A small indoor robot car weighing about 300 g needs tyres that grip smooth floors and can be fitted by hand without glue. The axle runs 32.5 mm above the floor. On each side of the tyre's middle plane the plastic rim has a seat 48.6 mm in diameter, from 9.1 to 11.7 mm out, followed by a lip 51.2 mm in diameter out to 13 mm. Parts of the car stand 13.9 mm inboard of the middle plane. Each tyre carries 1.1 N. It should not slip on its rim at 0.08 N m, which occurs when a pupil holds the tyre with the motor running. The yearly quantity is 60,000.

With no glue allowed, the tyre must hold by its own tension, so it has to stretch over the lips and spring back. Natural rubber does that and grips smooth floors.

The axle height sets the diameter at 65 mm. The width is 26 mm, which leaves 0.9 mm to the car. The tyre is hollow with a 2.2 mm wall, enough for 1.1 N and soft enough to strip off the mould's core.

Each bead is 2.6 mm wide to fill its seat, and its 47.4 mm bore is stretched by 1.2 mm, or 2.5%. With a modulus of 2.5 MPa and a friction of 0.8, I estimate that the two beads hold about 0.1 N m. That is a thin margin over 0.08, so it must be tested. A rebate outside each bead lets the sidewall cover the lip.

The tread is 0.7 mm deep, with two rows of chevrons between two rows of shoulder blocks, 24 to a row. The crown falls away by 1.3 mm toward rounded shoulders.

The part in CadQuery (millimetres):

```python
"""Tyre. A hollow tyre with two rows of chevrons between two rows of shoulder blocks."""

import cadquery as cq

TYRE_R, TYRE_WIDTH, TYRE_WALL = 32.5, 26, 2.2
TYRE_CROWN, SHOULDER_R = 1.3, 3.5
TREAD_COUNT, TREAD_DEPTH = 24, 0.7
CHEVRON_FROM, CHEVRON_TO, CHEVRON_LENGTH, CHEVRON_SKEW = 0.8, 5.9, 5.6, 3.4
BLOCK_FROM, BLOCK_LENGTH, BLOCK_STAGGER, BLOCK_FOOT_R = 7.3, 6.2, 2, 29.5
TYRE_STRETCH = 0.6  # by which the rim opens each bead, on the radius
LIP_R = 25.6
LIP_WIDTH = 1.3
SEAT_R = 24.3
BEAD_WIDTH = 2.6
AXIS = (0, 0, 0), (0, 1, 0)  # the tyre's axis, on the XZ workplane


def tyre_section(under):
    """The section that lies a given depth under the tread's surface, closed at the rim's seat."""
    half, crown_r = TYRE_WIDTH / 2 + min(0.3, TREAD_DEPTH - under), TYRE_R - under
    groove = (CHEVRON_TO + BLOCK_FROM) / 2
    side = [(SEAT_R, half), (crown_r - TYRE_CROWN, half), (crown_r - TYRE_CROWN / 4, groove), (crown_r, CHEVRON_FROM / 2)]
    points = [(r, -z) for r, z in side] + side[::-1]
    section = (
        cq.Sketch()
        .polygon(points + points[:1])
        .vertices()
        .filter(lambda v: abs(v.X - side[1][0]) < 0.01)
        .fillet(SHOULDER_R + TREAD_DEPTH - under)
    )
    return cq.Workplane("XZ").placeSketch(section)


bead_out = TYRE_WIDTH / 2 - LIP_WIDTH

tread = cq.Workplane("YZ", origin=(LIP_R, 0, 0))
for way in (1, -1):
    tread = (
        tread.moveTo(0, way * CHEVRON_FROM)
        .sagittaArc((-CHEVRON_SKEW, way * CHEVRON_TO), -way * 0.15)
        .lineTo(CHEVRON_LENGTH - CHEVRON_SKEW, way * CHEVRON_TO)
        .sagittaArc((CHEVRON_LENGTH, way * CHEVRON_FROM), way * 0.15)
        .close()
        .moveTo(-BLOCK_STAGGER, way * (BLOCK_FROM + 4))
        .rect(BLOCK_LENGTH, 8)
    )
tread = (
    tread.extrude(TYRE_R - LIP_R + 0.5)
    .intersect(tyre_section(0).revolve(360, *AXIS))
    .cut(cq.Workplane("XY").circle(BLOCK_FOOT_R).extrude(TYRE_WIDTH, both=True))
)
treads = [
    block.rotate((0, 0, 0), (0, 0, 1), i * 360 / TREAD_COUNT)
    for i in range(TREAD_COUNT)
    for block in tread.solids().vals()
]

beads = (
    cq.Workplane("XZ")
    .pushPoints([(SEAT_R - TYRE_STRETCH + (1.8 + TYRE_STRETCH) / 2, way * (bead_out - BEAD_WIDTH / 2)) for way in (1, -1)])
    .rect(1.8 + TYRE_STRETCH, BEAD_WIDTH)
    .revolve(360, *AXIS)
)
# rebate for the rim's lip
rebates = (
    cq.Workplane("XZ")
    .pushPoints([(LIP_R - 1, way * (bead_out + 1)) for way in (1, -1)])
    .rect(2.1, 2)
    .revolve(360, *AXIS)
)

tyre = (
    tyre_section(TREAD_DEPTH)
    .revolve(360, *AXIS)
    .union(cq.Workplane(obj=cq.Compound.makeCompound(treads)))
    .cut(tyre_section(TREAD_DEPTH + TYRE_WALL).revolve(360, *AXIS))
    .union(beads)
    .cut(rebates)
)

result = tyre
```
